- **Job:** one of two parallel leaves, leaning 20° from upright, that join a vibrating parts track to the counterweight under it.
- **Interfaces, from the leaf's middle:** two M4 threads in the track's support 24 mm up the leaf, and two in the counterweight 24 mm down it. Each pair is 11 mm apart. Both seats are flat, and under the screw heads a steel bar, 36 × 14 × 3 mm, clamps the leaf to each across its full width. 33 mm of leaf stays free between the two blocks.
- **Room:** 40 mm between side plates; the track's underside lies 9 mm beyond the upper threads.
- **Tuning:** about 1.0 kg moves with the track and 1.2 kg with the counterweight. They must ring against each other near 100 Hz; the controller covers 80 to 130 Hz.
- **Motion:** 0.3 mm each way, square to the leaf. After a knock, stops end it at 0.53 mm.
- **Duty:** two shifts a day, dry workshop.
- **Quantity:** 480 a year.

The two masses act as 1.0 × 1.2 / 2.2 = 0.55 kg, so 100 Hz needs 0.55 × 628² = 217 N/mm from the pair.

- **Section:** 36 × 0.8 mm. Over 33 mm, one leaf gives 12 × 206,000 × 1.54 / 33³ = 106 N/mm. A 1 mm leaf would be almost twice as stiff and ring near 138 Hz, beyond the controller's range.
- **Stress:** 3 × 206,000 × 0.8 × 0.3 / 33² = 136 MPa in service, and 241 MPa at the stops. Two shifts make about 5.8 million cycles a day, so the leaf is spring steel.
- **Outline:** 62 mm long, which puts each row of holes 7 mm from an end. The four 4.5 mm holes lie over the seats, outside the length that bends.
- **Process:** laser-cut from strip that is already hardened, so no heat treatment can warp it. Tumbling rounds the cut edges, where fatigue cracks would start. Blackening gives light rust protection, enough for a dry shop.

The part in FreeCAD (millimetres):

```python
"""Track leaf spring."""

import FreeCAD as App
import Part
from FreeCAD import Vector

RIGHT = Vector(1, 0, 0)


def about(middle, size):
    return middle - size / 2, middle + size / 2


CLEARANCE = {3: 3.4, 4: 4.5, 5: 5.5, 6: 6.6, 8: 9, 10: 11}
VIB_LEAF = (0.8, 36, 62)
VIB_LEAF_HOLES = (11, 48)

thickness, width, height = VIB_LEAF
leaf = Part.makeBox(thickness, width, height, Vector(-thickness / 2, -width / 2, -height / 2))
corners = [e for e in leaf.Edges if abs(e.Length - thickness) < 1e-6]
leaf = leaf.makeFillet(1, corners)

holes = [
    Part.makeCylinder(CLEARANCE[4] / 2, thickness + 2, Vector(-thickness / 2 - 1, y, z), RIGHT)
    for y in about(0, VIB_LEAF_HOLES[0])
    for z in about(0, VIB_LEAF_HOLES[1])
]

result = leaf.cut(holes)
Part.show(result)
```
